The stem of a hand-driven vacuum valve slides through a steel cap, with a bellows sealing it below. This part guides the stem and stops it from turning. Heights count from the cap's outer face, outward positive.

- Cap: 8 mm thick, 22 mm hole.
- Stem: 13.95 mm, sliding 39 mm. Its 5 × 5 mm key has round ends and stands 9 mm from the axis. It spans −51 to −1 mm when shut, −12 to +38 mm when open.
- Torque on the key: up to 4 N·m.
- Below the cap: bellows of 23 mm inside diameter; its moving end comes up to −29 mm.
- Above: a housing with a 32 mm bore from +2.5 mm up and a 50 mm bore below that. It must be centred on the stem and must keep this part from working out.
- A 22 mm screw boss comes down to +3.5 mm.
- Air in the bellows must escape as it shortens.
- Greased, below 80 °C; 400 a year.

Steel sliding on phosphor bronze in grease suits a slow stem, so I turn the bush from bronze bar, bore and pilot in one chucking, and broach the keyway.

The press seat is 22.03 mm over the cap's 8 mm, with a 1 mm lead-in. Below it a 21.2 mm tail clears the bellows and ends at −25 mm, 4 mm short of the moving end. The bore is cut 14.03 mm, because pressing closes it slightly.

A 36 mm rim, 2 mm thick, sits on the cap. The housing's shoulder passes 0.5 mm above it and shuts the bush in. A 31.95 mm pilot centres the housing, and its 24 mm bore leaves room for the screw's boss.

The keyway is 5.07 mm wide and reaches 9.3 mm from the axis, so air passes over the key. In the open position 11.6 mm of the key's straight side still bears, 2 mm deep: 4 N·m at 8 mm is 500 N, or about 22 MPa.

The part in FreeCAD (millimetres):

```python
"""Guide bush."""

import FreeCAD as App
import Part
from FreeCAD import Vector

PLAY = 0.05
PRESS, EDGE = 0.03, 0.5
KEEPER_D = 32
CAP_T = 8
BUSH_D, BUSH_TAIL, BUSH_LEAD, BUSH_L = 22, 21.2, 1, 25
BUSH_RIM, BUSH_RIM_T = 36, 2
PILOT_H, PILOT_BORE = 3.5, 24  # the bush centres the housing on the stem
KEYWAY_W, KEYWAY_R = 5.07, 9.3  # a sliding fit, D10, once the bush is pressed in; the air in the bellows leaves over the key
STEM_D = 14
BUSH_BORE = STEM_D + PRESS  # pressing closes it to size


def rod(d, start, end):
    return Part.makeCylinder(d / 2, end - start, Vector(0, 0, start))


top = BUSH_RIM_T + PILOT_H

rim = rod(BUSH_RIM, 0, BUSH_RIM_T)
pilot = rod(KEEPER_D - PLAY, 0, top)
pilot = pilot.makeChamfer(EDGE, [e for e in pilot.Edges if e.BoundBox.ZMin > BUSH_RIM_T])
body = rod(BUSH_D + PRESS, -CAP_T, 0)
lead = Part.makeCone(BUSH_TAIL / 2, (BUSH_D + PRESS) / 2, BUSH_LEAD, Vector(0, 0, -CAP_T - BUSH_LEAD))
tail = rod(BUSH_TAIL, -BUSH_L, -CAP_T - BUSH_LEAD)
bush = rim.multiFuse([pilot, body, lead, tail]).removeSplitter()

bush = bush.cut(rod(PILOT_BORE, BUSH_RIM_T, top))
bush = bush.cut(rod(BUSH_BORE, -BUSH_L, top))
bush = bush.cut(Part.makeBox(KEYWAY_R, KEYWAY_W, 2 * BUSH_L, Vector(0, -KEYWAY_W / 2, -BUSH_L)))

result = bush.removeSplitter()
Part.show(result)
```
